Sixteen magnets sit in two rows of eight round this part, which closes their flux and passes their torque to a motor shaft. The shaft seat is 22.03 mm across and has a shoulder at one end. Each magnet is flat-backed, 25.3 mm long, 11.2 mm wide and 4 mm thick, and the finished rotor measures 36.6 mm over them. The rows together take 51 mm. At each end a ring 3 mm thick, bored to 26.95 mm, must grip the part and stop before it touches the magnets. The stator has twelve slots, and cogging should be low. Peak torque is 9.8 Nm and speed 4,980 rpm. 5,000 a year.

The flux in the core is steady, so it needs no thin sheets: one solid piece of 11SMnPb30, bored and turned from bar, then milled.

Magnets 4 mm thick under a 36.6 mm diameter leave 28.6 mm across the flats. An octagon of that size has sides of 11.8 mm, enough for the 11.2 mm magnets. Eight poles and twelve slots cog every 15°, so the second row of flats is turned by half of that, 7.5°.

The 22 mm bore is 0.03 mm tight on the shaft. That gives about 58 MPa and, at a friction of 0.12, some 300 Nm of grip, so no key is needed.

The ends are turned down to 27 mm over 3 mm. The rings press on there with 0.05 mm of grip and stop at the ledge of the octagon. Each row has 25.5 mm for its magnets, so 0.1 mm stays free at each end.

CAD program (CadQuery, mm):

```python
"""Rotor core. Solid, as the rotor's flux is steady: eight flats for each row of magnets, and a short seat for each balance plate."""

import math
import cadquery as cq

LEAD_IN = 0.5
CORE_SEAT_D = 22
STACK_L = 51
POLES = 8
CORE_FLATS = 28.6
SKEW = 7.5
BALANCE_T = 3
CORE_END_D = 27
ROW_L = STACK_L / 2


def polar(radius, angle):
    return radius * math.cos(math.radians(angle)), radius * math.sin(math.radians(angle))


def core_corners(flats):
    """The front row's octagon, turned by half the skew; the back row is the same, turned over."""
    return [polar(flats / 2 / math.cos(math.pi / POLES), SKEW / 2 + k * 360 / POLES) for k in range(POLES)]


half = (
    cq.Workplane("XY")
    .polyline(core_corners(CORE_FLATS))
    .close()
    .extrude(ROW_L)
    .faces(">Z")
    .workplane()
    .circle(CORE_END_D / 2)
    .extrude(BALANCE_T)
    .faces(">Z")
    .edges()
    .chamfer(0.3)
)
core = (
    half.union(half.rotate((0, 0, 0), (1, 0, 0), 180))
    .faces(">Z")
    .workplane()
    .hole(CORE_SEAT_D)
    .faces("<Z or >Z")
    .edges(cq.selectors.RadiusNthSelector(0))
    .chamfer(LEAD_IN)
)

result = core
```
